At each front corner of a robot's head a stereo depth camera must watch the ground diagonally ahead, and this part holds it there, 120 times a year, in rain and sun. The head's 1.2 mm sheet walls meet at 90° with a 35 mm outside radius; on the 45° line from that radius' centre, with the height of two 3.9 mm screw holes (one in each flat wall, 9 mm past the end of the radius, used from inside the head) as datum, a 12 mm cable hole lies 11 mm lower and the camera's mounting face is centred 63 mm out and 32 mm down, looking 40° below the horizon. The camera weighs 70 g, has a 56 x 28 x 12 mm body behind a 76 x 50 mm flange with screws 66 mm apart, its long side running up the slope, and the head's top edge is 79 mm above the datum.

The camera's angle gives the shape: a wedge whose lower face looks 40° down and whose upper face runs back to the head and sheds rain. It fits round a rounded corner and is hollow, so it is printed in PA12 powder and dyed black; a mould would need slides for 120 pieces a year.

- Width is 86 mm. At that width the sides run out exactly on the head's two flat walls, so the joint is closed all round.
- Walls are 3 mm, and the back is open to the cable hole.
- The camera drops into a 56.6 x 28.6 mm opening. Its screws bite into 2.8 mm pilot holes with 8 mm bosses behind.
- Two 12 mm bosses reach back to the head's flat walls, square to them, for 3.5 mm thread-forming screws from inside, so no fixing to the head shows.
- The top ends 5 mm below the head's edge.

The model, in build123d:

```python
"""Corner pod.

x runs out along the 45° line from the centre of the corner's radius, and z up from the ground.
The datum, the height of the head's two screw holes, is z = 1226.
"""

import math
from functools import cache
from build123d import *

X, Y, Z = Vector(1, 0, 0), Vector(0, 1, 0), Vector(0, 0, 1)
SIDES = (-1, 1)
T12 = 1.21
PILOT = 2.8
HEAD_T = T12
HEAD_R = 35
POD_W, POD_TIP_Z, POD_WALL = 86, 1226, 3
CORNER_POD = ((6.5, 1128), (90, POD_TIP_Z), (6.5, 1301))  # out from the middle of the corner's radius, and z
CROWN_TOP = 1492


def at(point, way=Z, x=None):
    """A place with its z axis along way."""
    return Location(Plane(origin=point, z_dir=way, x_dir=x))


def side_plane(y):
    """Sketched as x and z; its normal is -y."""
    return Plane.XZ.offset(-y)


def outline(points):
    """A face from corners (u, v) or (u, v, radius)."""
    ends, edges = [], []
    for a, b, c in zip([points[-1], *points], points, [*points[1:], points[0]]):
        p, r = Vector(*b[:2]), b[2] if len(b) > 2 else 0
        u, v = (Vector(*a[:2]) - p).normalized(), (Vector(*c[:2]) - p).normalized()
        half = math.radians(u.get_angle(v)) / 2
        back = r / math.tan(half) if r else 0
        ends.append((p + u * back, p + v * back))
        if r:
            edges.append(Edge.make_three_point_arc(p + u * back, p + (u + v).normalized() * (r / math.sin(half) - r), p + v * back))
    edges += [Edge.make_line(a[1], b[0]) for a, b in zip(ends, [*ends[1:], ends[0]]) if (a[1] - b[0]).length > 1e-6]
    return Face(Wire(edges))


def beside(points, t):
    """The line that runs at a distance t to the left of points."""
    p = [Vector(*q[:2]) for q in points]
    normals = [Z.cross((b - a).normalized()) for a, b in zip(p, p[1:])]
    return [tuple(q + (m + n) * (t / (1 + m.dot(n))))[:2] for q, m, n in zip(p, [normals[0], *normals], [*normals, normals[-1]])]


def pad(face, plane, depth, mode=Mode.ADD, both=False):
    """Extrudes a face or a list of corners from a plane, along its normal."""
    face = outline(face) if isinstance(face, (list, tuple)) else face
    extrude(plane * face, depth, dir=plane.z_dir, both=both, mode=mode)


def drill(places, d, depth=12):
    """Holes that reach depth to either side of each place."""
    with Locations(*places):
        Hole(d / 2, depth)


def window(places, length, width, r, depth=6):
    with BuildSketch() as opening:
        SlotOverall(length, width) if 2 * r >= width else RectangleRounded(length, width, r)
    for place in places:
        pad(opening.face(), Plane(place), depth, Mode.SUBTRACT, both=True)


def deeper(places, depth, turned=False):
    """The same places further in along their axes; turned, they face the other way."""
    return [p * Location((0, 0, -depth), (180 * turned, 0, 0)) for p in places]


FOOT = 3


def feet(pitches, z=FOOT):
    """Two or four screw places of a unit."""
    return [at((x, y, z)) for x, y in sorted({(i * pitches[0] / 2, j * pitches[1] / 2) for i in SIDES for j in SIDES})]


CORNER_POD_HOLES = [Rot(0, 0, s * 45) * at((HEAD_R - HEAD_T, s * 9, POD_TIP_Z), -X) for s in SIDES]
DEPTH_CAMERA = (56, 28, 12)
DEPTH_SCREWS = (66, 0)


def pod_camera(profile):
    """On a pod's lower slope, with its x up the slope."""
    low, tip = Vector(profile[0][0], 0, profile[0][1]), Vector(profile[1][0], 0, profile[1][1])
    along = (tip - low).normalized()
    return at(tip - along * 42, Y.cross(along), along)


def pod(profile, holes, head):
    """A hollow wedge that sits on the given part of the head and holds a depth camera."""
    back = profile[0][0] - 10
    solid = [profile[0], (*profile[1], 3), profile[2]]
    inside = beside(profile, POD_WALL)
    with BuildPart() as wedge:
        pad(solid, side_plane(0), POD_W / 2, both=True)
        fillet(wedge.edges().filter_by(lambda e: abs(abs(e.center().Y) - POD_W / 2) < 0.01 and e.center().X > profile[0][0] + 1), 2)
        with BuildPart(mode=Mode.SUBTRACT):
            pad([(back, inside[0][1]), *inside, (back, inside[2][1])], side_plane(0), POD_W / 2 - POD_WALL, both=True)
            with Locations(*deeper(holes, HEAD_T)):
                Cylinder(6, 60, mode=Mode.SUBTRACT)
            with Locations(*[pod_camera(profile) * p for p in feet(DEPTH_SCREWS, 0)]):
                Cylinder(4, 18, mode=Mode.SUBTRACT)
        add(head, mode=Mode.SUBTRACT)
        window([pod_camera(profile)], DEPTH_CAMERA[0] + 0.6, DEPTH_CAMERA[1] + 0.6, 4, DEPTH_CAMERA[2] + 1)
        drill(holes, PILOT, 11)
        drill([pod_camera(profile) * p for p in feet(DEPTH_SCREWS, 0)], PILOT, 8)
    return wedge.part


@cache
def make_corner_pod():
    corner = Solid.extrude(Rot(0, 0, -45) * outline([(-80, -80), (HEAD_R, -80), (HEAD_R, HEAD_R, HEAD_R), (-80, HEAD_R)]), Z * CROWN_TOP)
    with BuildPart() as part:
        add(pod(CORNER_POD, CORNER_POD_HOLES, corner))
    return part.part


result = make_corner_pod()
```
